The customer's load bolts to this part, which closes the top of an outer-rotor motor. Datum: on the axis, at the top edge of the rotor's steel ring, z toward the load.

The ring has a 38.2 mm bore and carries fourteen magnets, 6.5 mm wide, with their tops at z -1. A hollow shaft comes up the middle with a 15.04 mm seat above a collar at z -0.1. Below lie a bearing, up to z -0.7 and 21 mm across, and the stator: 35 mm across to z -1.25, with end turns to z 0.7 between radius 13.3 and 16.7. The output face is at z 3.9 and needs four M3 threads, 2.5 deep, on a 20 mm circle. It sees 5 N sideways, 0.065 N m and 2,100 rpm. Keep within 42 mm diameter and keep it light. 5,000 a year.

To keep it light I turn it from aluminium 6061; spigot and bore are cut in one chucking, so ring and shaft run true to each other.

The M3 threads lie right above the bearing. I drill them blind, 3.3 mm into a hub 4 mm thick, and a screw that is too long stops in the cap. The hub is 25 mm across, inside the end turns. Beyond it the web is milled down to 1.3 mm, which leaves 1.9 mm over the end turns and saves weight.

A spigot of 38.24 mm, 2 mm deep, presses into the ring with 0.04 mm of interference. Fourteen notches in its edge, 6.7 mm wide and 1 mm deep, take the magnets' tops and space them without a jig. The spigot's inside is 35.8 mm, which clears the stator by 0.4 mm a side.

The model, in build123d:

```python
"""Rotor cap. Origin: on the axis, at the shoulder that meets the rotor ring."""

from build123d import *

HOUSING_H = 15.2
MOTOR_D = 41
MOTOR_H = 14.8
OUTPUT_Z = HOUSING_H + MOTOR_H
EDGE_CHAMFER = 1  # outer edge of the output face
EDGE_BREAK = 0.2
LEAD_IN = 0.3
PRESS = 0.04
BEARING_BORE = 15
BASE_H = 5
THREAD_CHAMFER = 0.1
RUNNING_GAP = 0.4
RING_BORE = 38.2
RING_H = 5.5
RING_Z = HOUSING_H + BASE_H + RUNNING_GAP
CAP_Z = RING_Z + RING_H
CAP_H = OUTPUT_Z - CAP_Z
CAP_WEB = 4  # at the hub
CAP_RECESS_D = 35.8
CAP_HUB_D, CAP_POCKET = 25, 2.7  # the web is thinned outside the threads
SPIGOT_H, SPIGOT_NOTCH = 2, 1  # its notches space the magnets
OUTPUT_SCREW, OUTPUT_DEPTH, OUTPUT_PCD = 3, 2.5, 20  # output face: 4 x M3, 2.5 deep, PCD 20
OUTPUT_DRILL, OUTPUT_DRILL_DEPTH = 2.5, 3.3  # blind and flat-bottomed, so that no screw reaches the bearing
POLES = 14  # north and south in turn
MAGNET_W = 6.5
MAGNET_PLAY = 0.2


def level(z, down=False):
    """A sketch plane at height z; a drafted extrusion narrows away from it."""
    return Plane((0, 0, z), x_dir=(1, 0, 0), z_dir=(0, 0, -1 if down else 1))


def chamfered(profile):
    """The corners (r, z) of a half section that is given as (diameter, z) or (diameter, z, chamfer)."""
    corners, points = [Vector(p[0] / 2, p[1]) for p in profile], []
    for k, (corner, given) in enumerate(zip(corners, profile)):
        beside = (corners[k - 1], corners[(k + 1) % len(corners)])
        points += [corner + (other - corner).normalized() * given[2] for other in beside] if len(given) > 2 else [corner]
    return [(p.X, p.Y) for p in points]


def half_section(profile):
    with BuildSketch(Plane.XZ) as section:
        with BuildLine():
            Polyline(*chamfered(profile), close=True)
        make_face()
    return section.sketch


spigot_d, web_z = RING_BORE + PRESS, CAP_H - CAP_WEB
with BuildPart() as cap:
    revolve(half_section([
        (BEARING_BORE, web_z, LEAD_IN), (CAP_RECESS_D, web_z), (CAP_RECESS_D, -SPIGOT_H), (spigot_d, -SPIGOT_H, LEAD_IN), (spigot_d, 0),
        (MOTOR_D, 0, EDGE_BREAK), (MOTOR_D, CAP_H, EDGE_CHAMFER), (BEARING_BORE, CAP_H, THREAD_CHAMFER)]), Axis.Z)
    with BuildSketch(level(web_z)):
        Circle(CAP_RECESS_D / 2)
        Circle(CAP_HUB_D / 2, mode=Mode.SUBTRACT)
    extrude(amount=CAP_POCKET, mode=Mode.SUBTRACT)
    with BuildSketch(level(-SPIGOT_H)):  # a notch for each magnet
        with PolarLocations(RING_BORE / 2 - 1, POLES):
            Rectangle(4, MAGNET_W + MAGNET_PLAY)
    extrude(amount=SPIGOT_NOTCH, mode=Mode.SUBTRACT)
    with Locations((0, 0, CAP_H)):
        with PolarLocations(OUTPUT_PCD / 2, 4):
            Hole(OUTPUT_DRILL / 2, OUTPUT_DRILL_DEPTH)
            CounterSinkHole(OUTPUT_SCREW / 2, OUTPUT_SCREW / 2 + THREAD_CHAMFER, OUTPUT_DEPTH, 90)

result = cap.part
```
